The spotlight on a robot's head needs a front that keeps its lens in. Datum: front end of the lamp housing z = 0, lamp axis; z forward.

- Housing: barrel 31 outside, bore 24, widened at the mouth to 27.2 for a depth of 4, with a 0.4 chamfer that opens it to 28 at the front end.
- Reflector: loose in the bore, 23.6 outside, light opening 21.8, beam 20° wide; its front edge is at z = 0.5.
- Lens: flat disc, 23.6 across, 2 thick, lying on the reflector. Nothing else holds either of them.
- No light may be cut off at the reflector's edge.
- The part may be glued in, as the lamp isn't opened in service.
- It sticks out at the side of the head and is knocked when the robot falls.
- 100 a year.

Reflector and lens are loose, so the ring has to press on the lens from the front. With the reflector's edge at 0.5 mm and a 2 mm lens, the lens's face is at z = 2.5. A lip at that height would only touch the lens and not press, so with a slightly thin lens both pieces would rattle. The ring's inner lip therefore sits 0.3 mm deeper, at z = 2.2 in the part; it meets the lens before the shoulder meets the housing. The ring is held against the lens until the glue has set, and glue fills the 0.3 mm gap at the shoulder.

The window in the lip is 22.9 mm at the lens and flares to 24 mm at the front. A straight window of 22 mm would be just wider than the reflector's 21.8 mm opening, but it would cut the edge of the beam: light that leaves the reflector's edge at 10° is about 0.7 mm further out by the ring's front, and such a window would leave it only 0.1 mm. The flared one clears the beam even with reflector and ring 0.3 mm out of line, and keeps 0.35 mm of lip on the lens, or 0.15 mm on one side if the lens lies against its 24 mm bore; only stray light outside the beam still meets the lip. The lip is 2.8 mm thick, because it takes the knocks, and it sets the lens back behind the front edge.

A 27 mm spigot goes into the housing's mouth with 0.2 mm of play for the glue. It is 3.7 mm long in a seat 4 mm deep, so its end stays clear of the seat's bottom. Outside, the ring is 28.5 mm across, a step inside the barrel, with a bevelled front edge.

I print it in PLA, face down, in 0.1 mm layers.

The part in CadQuery (millimetres):

```python
"""Spot ring."""

import cadquery as cq

SPOT_BORE = 24
SPOT_RING_D = 28.5
SPOT_RING_L = 5
SPOT_SPIGOT = (27, 4)
SPOT_WINDOW = (22.9, 24)  # at the lens and at the front, clear of the beam
SPOT_LIP = 2.5
SPOT_PRESS = 0.3  # the lip goes this much deeper, to meet the lens before the shoulder lands

lip = SPOT_RING_L - SPOT_LIP - SPOT_PRESS
ring = (
    cq.Workplane("XZ")
    .polyline([
        (SPOT_BORE / 2, 0.3 - SPOT_SPIGOT[1]),
        (SPOT_SPIGOT[0] / 2, 0.3 - SPOT_SPIGOT[1]),
        (SPOT_SPIGOT[0] / 2, 0),
        (SPOT_RING_D / 2, 0),
        (SPOT_RING_D / 2, SPOT_RING_L - 1),
        (SPOT_RING_D / 2 - 1, SPOT_RING_L),
        (SPOT_WINDOW[1] / 2, SPOT_RING_L),
        (SPOT_WINDOW[0] / 2, lip),
        (SPOT_BORE / 2, lip),
    ])
    .close()
    .revolve(360, (0, 0, 0), (0, 1, 0))
)

result = ring
```
